The lowest wall of an indexer's oil housing has a window, through which a fitter adjusts the cam's lock nuts. It needs a removable closure that also lets the oil out. Datum: the window's centre.

- Window: 106 × 270 mm.
- Recess round it: 161 × 331 mm and 10.8 mm deep, with corners of 15.5 mm radius. Nothing may stand out of it.
- A flat gasket takes 0.8 mm of that depth when squeezed.
- Tapped M8 holes: at ±66 mm across, five along each side at 75 mm pitch; one more at the middle of each end, ±150 mm.
- Drain plug: 1/2 inch pipe thread, to be placed clear of the screws.
- Oil stands about 265 mm above it, at no other pressure.
- 120 a year, in a dusty hall.

Oil presses on the window with only about 65 N (2.3 kPa on 106 × 270 mm), so strength does not set the thickness. The recess does: 10.8 mm less the gasket leaves 10 mm, a stock plate thickness. It also gives the drain plug a full 10 mm of thread.

I laser cut the plate from S235 at 160 × 330 mm, which leaves 0.5 mm all round in the recess. Twelve countersunk screws keep the outside flush. They are at most 75 mm apart, so the plate presses the gasket evenly between them. Each countersink is 18 mm wide and 4.5 mm deep, and leaves more than half the plate beneath it.

The drain hole lies at mid-length, 35 mm to one side of the middle. There it opens into the window and stays clear of the screws. Paint protects the outside.

The part in build123d (millimetres):

```python
"""Access cover."""

from build123d import *

CLEARANCE = {8: 9, 10: 11}
COUNTERSINK = 18
PORT_D = 20.96
PLATE = (160, 330)
PLATE_T = 10
PLATE_R = 15
PLATE_SCREWS = [(u, v) for u in (-66, 66) for v in (-150, -75, 0, 75, 150)] + [(0, -150), (0, 150)]
DRAIN_AT = (-35, 0)

with BuildPart() as cover:
    with BuildSketch():
        RectangleRounded(*PLATE, PLATE_R)
    extrude(amount=PLATE_T)
    with Locations((0, 0, PLATE_T)), Locations(*PLATE_SCREWS):
        CounterSinkHole(CLEARANCE[8] / 2, COUNTERSINK / 2, counter_sink_angle=90)
    with Locations(DRAIN_AT):  # G1/2
        Hole(PORT_D / 2)

result = cover.part
```
